Joins the parts of a frameless motor behind a hollow reducer, inside a robot's forearm. All must run on one axis. Distances are in mm, backward from the reducer's rear face.
- Reducer: ring spigot 59.96 across, 2 long; four M3 threads on a 66.5 circle.
- Stator: 60 across, from 9.5 to 27.5, bonded in. Its windings, 55 across, reach 32.5, and the leads leave to the rear.
- Rotor shaft: a 25 × 37 × 7 ball bearing from 35.5 to 42.5, put in from the front.
- Brake: 58 across, seated at 44.5, with a 34 mm spigot 1.5 long and three M3 screws on a 50 circle.
- The finished drive slides through a 74 mm bore.
- Torque up to 1.5 N m; the windings' heat must get out.
- 1,000 a year.

Stator, reducer spigot and bearing must share an axis, and all of them go in from the front. So the housing is turned, with its bores cut in one clamping. Aluminium 6061-T6 carries the windings' heat outward.

One 60 mm bore takes both the reducer's spigot and the stator, which ends against a shoulder at 27.5 mm. Behind it are a 57 mm room for the windings and the bearing's seat, with a small shoulder at 42.5 mm. The last 2 mm is the 34 mm bore that centres the brake.

The outside is 73 mm, which passes the 74 mm bore. That leaves a 6.5 mm wall, just enough for the four 3.4 mm screw holes with about 1.5 mm on either side. At 36.5 mm the outside steps down to 59 mm, so the screw heads sit beside the bearing. A 10 mm notch from the rear lets the leads out.

The part in OpenSCAD (millimetres):

```openscad
// A4 motor housing. The reducer's rear face lies at z = -25.5, and backward is toward -z.

$fn = 96;
eps = 0.01;

M3 = 3;
M3_PITCH = 0.5;
M3_CLEAR = 3.4;

B6805_OUTSIDE = 37;
B6805_SEAT = B6805_OUTSIDE - 0.012;  // The housing's bore, N7.

A4_BACK = -25.5;
STATOR_D = 60;
STACK = [-53, -35];
A4_BEARING_Z = -68;
A4_SHIELD = -70;
BRAKE_SPIGOT = 34;
A4_STEP = -62;
A4_CAN_OUTSIDE = [
    [36, A4_BACK], [36.5, A4_BACK - 0.5], [36.5, A4_STEP], [29.5, A4_STEP],
    [29.5, A4_SHIELD + 0.5], [29, A4_SHIELD]
];
A4_CAN_INSIDE = [
    [STATOR_D / 2 + 0.5, A4_BACK], [STATOR_D / 2, A4_BACK - 0.5],
    [STATOR_D / 2, STACK[0]], [28.5, STACK[0]], [28.5, -59], [19, -59],
    [B6805_SEAT / 2, -59.5], [B6805_SEAT / 2, A4_BEARING_Z],
    [BRAKE_SPIGOT / 2, A4_BEARING_Z], [BRAKE_SPIGOT / 2, A4_SHIELD]
];
A4_LEAD_NOTCH = [32, 10, -54];  // from the axis, diameter, floor

module ring(d, count, start = 0) {
    for (k = [0 : count - 1])
        rotate([0, 0, start + 360 * k / count])
            translate([d / 2, 0, 0])
                children();
}

// A blind thread, upward from z = 0. It is drilled three pitches deeper.
module tapped(d, pitch, depth) {
    drill = d - pitch;
    deep = depth + 3 * pitch;
    rotate_extrude()
        polygon([
            [0, -eps], [d / 2, -eps], [d / 2, depth], [drill / 2, depth],
            [drill / 2, deep], [0, deep + drill / 2 * tan(20)]
        ]);
}

module can_body() {
    inside = [for (k = [len(A4_CAN_INSIDE) - 1 : -1 : 0]) A4_CAN_INSIDE[k]];
    rotate_extrude($fn = 192)
        polygon(concat(A4_CAN_OUTSIDE, inside));
}

module can_holes() {
    translate([0, 0, A4_STEP - eps])
        ring(66.5, 4, 45)
            cylinder(d = M3_CLEAR, h = A4_BACK - A4_STEP + 2 * eps);
}

module brake_threads() {
    translate([0, 0, A4_SHIELD])
        ring(50, 3, 60)
            tapped(M3, M3_PITCH, 7);
}

module lead_notch() {
    translate([0, A4_LEAD_NOTCH[0], A4_SHIELD - eps])
        cylinder(d = A4_LEAD_NOTCH[1], h = A4_LEAD_NOTCH[2] - A4_SHIELD + eps);
}

difference() {
    can_body();
    lead_notch();
    can_holes();
    brake_threads();
}
```
